- A watertight cover for the gear motor that pans a fire monitor, with a box for its wiring.
- Datum: the face that the motor's adapter is bolted to, z = 0, on the motor's axis, which lies level.
- Motor: 42 mm across, from z = 15 to 113.
- The adapter has a 68 mm rim up to z = 3, then a 62.4 mm plug up to z = 15 with an O-ring at z = 11.5, made for a 63 mm bore. Four M3 threads for fixing lie round the plug at z = 6.8, a quarter turn apart, one of them straight down.
- Two cables, 8 to 9 mm, enter through M16 glands, both from the rear. The glands' nuts are 22 mm across corners.
- The wiring must be reachable from below without taking the cover off the motor.
- Spray, knocks and hot surroundings.
- 25 a year.

A round cover and a square wiring box in one watertight piece suit a sand casting in A356. Sheet would need welds round a curved joint, each a possible leak.

The can is 68 mm outside, like the adapter's rim, with a 4 mm wall. That leaves 9 mm round the motor for its leads. Behind the motor there is less than 1 mm at its edge, and a sand casting of this length may err by more. So the mouth is cast 2 mm long and then faced to a depth of 112 mm, within 0.2 mm, measured from the middle of the inside end. The model shows the can faced, so the 2 mm are added on the pattern. Only the mouth is bored, to 63 mm with a lead-in for the O-ring. Three radial M3 screws hold the can. The O-ring crosses their 3.4 mm holes on its way in, and sharp edges could cut it, so the holes' inner edges are rounded by 0.5 mm.

The box, 52 x 64 mm, hangs from the can and opens downward 54 mm below the axis, so its lid comes off with the can in place. Its corners stay solid for four M3 threads, and the hollow is cut off at an angle round them. The side walls are 6 mm where the glands pass. The gland holes are 23 mm apart, which leaves 1 mm between the nuts' corners. But a turning nut sweeps to 11.5 + 11 = 22.5 mm from the box's middle, and the wall inside is flat only to 22 mm, so it catches on the solid corner. Each nut is therefore held with a flat toward the box's end, where it reaches 21 mm, and the gland is turned from outside.

CAD program (build123d, mm):

```python
"""Pan can."""

import math
from collections import namedtuple
from functools import cache
from build123d import *

LEAD_IN = 1
CAN_D = 68
CAN_WALL = 4
CAN_BORE = 63
CAN_L = 117
ADAPTER_T = 15
TERMINAL_BOX = (52, 64, 54)
X, Y, Z = Vector(1, 0, 0), Vector(0, 1, 0), Vector(0, 0, 1)
SIDES = (1, -1)
UP = (Align.CENTER, Align.CENTER, Align.MIN)
PITCH = {3: 0.5, 4: 0.7, 5: 0.8, 6: 1, 8: 1.25, 10: 1.5, 12: 1.75, 16: 2, 20: 2.5}
Bore = namedtuple("Bore", "at along d depth kind pitch past", defaults=("drill", None, 3))


def polar(r, angle):
    return r * math.cos(math.radians(angle)), r * math.sin(math.radians(angle))


def corners(u, v):
    return [(-u, -v), (u, -v), (u, v), (-u, v)]


def at(origin, z=Z, x=None):
    return Location(Plane(origin, x_dir=x, z_dir=z))


def outline(points, plane=Plane.XY):
    """A sketch through the points; a third number rounds that corner."""
    with BuildSketch(plane) as sketch:
        add(Face(Wire.make_polygon([p[:2] for p in points])))
        for p in points:
            if len(p) > 2:
                fillet(sketch.vertices().sort_by_distance(p[:2])[0], p[2])
    return sketch.sketch


def section(points):
    """The half section (radius, height) of a round piece."""
    return outline(points, Plane.XZ)


def pilot_of(hole):
    """Diameter and depth of a hole's drill."""
    pitch = hole.pitch or PITCH.get(hole.d)
    return (round(hole.d - pitch, 1), hole.depth + hole.past * pitch * (hole.kind == "tap")) if hole.kind in ("tap", "nut") else (hole.d, hole.depth)


def drill(holes):
    for hole in holes:
        with Locations(at(hole.at, hole.along)):
            if hole.kind == "dog":
                add(turned((0, 0), (hole.d / 2, 0), (hole.d / 2, hole.depth), (0, hole.depth + 0.3 * hole.d)), mode=Mode.SUBTRACT)
                continue
            for d, depth in {(hole.d, hole.depth), pilot_of(hole)}:
                Cylinder(d / 2, depth, align=UP, mode=Mode.SUBTRACT)


def radial(r, z, angles, d, depth, kind="nut"):
    return [Bore(Vector(*polar(r, a), z), -Vector(*polar(1, a), 0), d, depth, kind) for a in angles]


@cache
def turned(*profile):
    with BuildPart() as piece:
        revolve(section(profile), Axis.Z)
    return piece.part


CAN_SCREW_Z, HOLE_ROUND = 6.8, 0.5  # the O-ring crosses the screws' holes, so their inner edges are rounded
BOX_MID, GLAND_DROP = CAN_L - TERMINAL_BOX[1] / 2 - 4, 41
BOX_SCREWS = [(u, BOX_MID + v) for u, v in corners(TERMINAL_BOX[0] / 2 - 5, TERMINAL_BOX[1] / 2 - 5)]
CAN_GLANDS = [[Bore((GLAND_DROP, s * TERMINAL_BOX[0] / 2, BOX_MID + z), -Y * s, 16.3, 6) for s, z in box] for box in (((-1, -11.5), (-1, 11.5)), ((1, 8), (-1, 8)))]  # the first set is this can's, both to the rear; the second, one each side, is not used here
BOX_FACE = Plane((TERMINAL_BOX[2], 0, 0), x_dir=Y, z_dir=X)
BOX_TAPS = [Bore((TERMINAL_BOX[2], *p), -X, 3, 8, "tap") for p in BOX_SCREWS]
CAN_HOLES = radial(CAN_D / 2, CAN_SCREW_Z, (90, 180, 270), 3.4, 4, "drill")


def box_outline(edge, z, r=4):
    return outline([(u, BOX_MID + v, r) for u, v in corners(TERMINAL_BOX[0] / 2 - edge, TERMINAL_BOX[1] / 2 - edge)], BOX_FACE.offset(z))


def box_room(z):
    """The terminal box's hollow, clear of the corner screws."""
    a, b = TERMINAL_BOX[0] / 2 - 6, TERMINAL_BOX[1] / 2 - CAN_WALL
    return outline([(s * u, BOX_MID + s * v) for s in SIDES for u, v in ((a, 6 - b), (a, b - 6), (a - 5, b), (5 - a, b))], BOX_FACE.offset(z))


CAN = ((0, 3), (CAN_D / 2, 3), (CAN_D / 2, CAN_L, 4), (0, CAN_L + 2))  # as faced; the pattern is 2 longer at the mouth
CAN_ROOM = ((0, 3), (CAN_D / 2 - CAN_WALL, 3), (CAN_D / 2 - CAN_WALL, CAN_L - CAN_WALL, 2), (0, CAN_L + 2 - CAN_WALL))


@cache
def make_motor_can(k):
    """z runs along the motor's axis from the face that the adapter is bolted to; x points down, where the terminal box hangs, and y forward. k picks the set of gland holes."""
    with BuildPart() as can:
        revolve(section(CAN), Axis.Z)
        extrude(box_outline(0, 0), TERMINAL_BOX[2] - 12, dir=-X)
        revolve(section(CAN_ROOM), Axis.Z, mode=Mode.SUBTRACT)
        revolve(section([(0, 3), (CAN_BORE / 2 + LEAD_IN, 3), (CAN_BORE / 2, 3 + LEAD_IN), (CAN_BORE / 2, ADAPTER_T + 6), (0, ADAPTER_T + 6)]), Axis.Z, mode=Mode.SUBTRACT)
        extrude(box_room(0), TERMINAL_BOX[2] - 12, dir=-X, mode=Mode.SUBTRACT)
        drill(CAN_GLANDS[k] + CAN_HOLES + BOX_TAPS)
        near_screws = can.edges().filter_by_position(Axis.Z, CAN_SCREW_Z - 2, CAN_SCREW_Z + 2)
        fillet(near_screws.filter_by(lambda edge: abs(math.hypot((edge @ 0.5).X, (edge @ 0.5).Y) - CAN_BORE / 2) < 0.01), HOLE_ROUND)
    return can.part


result = make_motor_can(0)
```
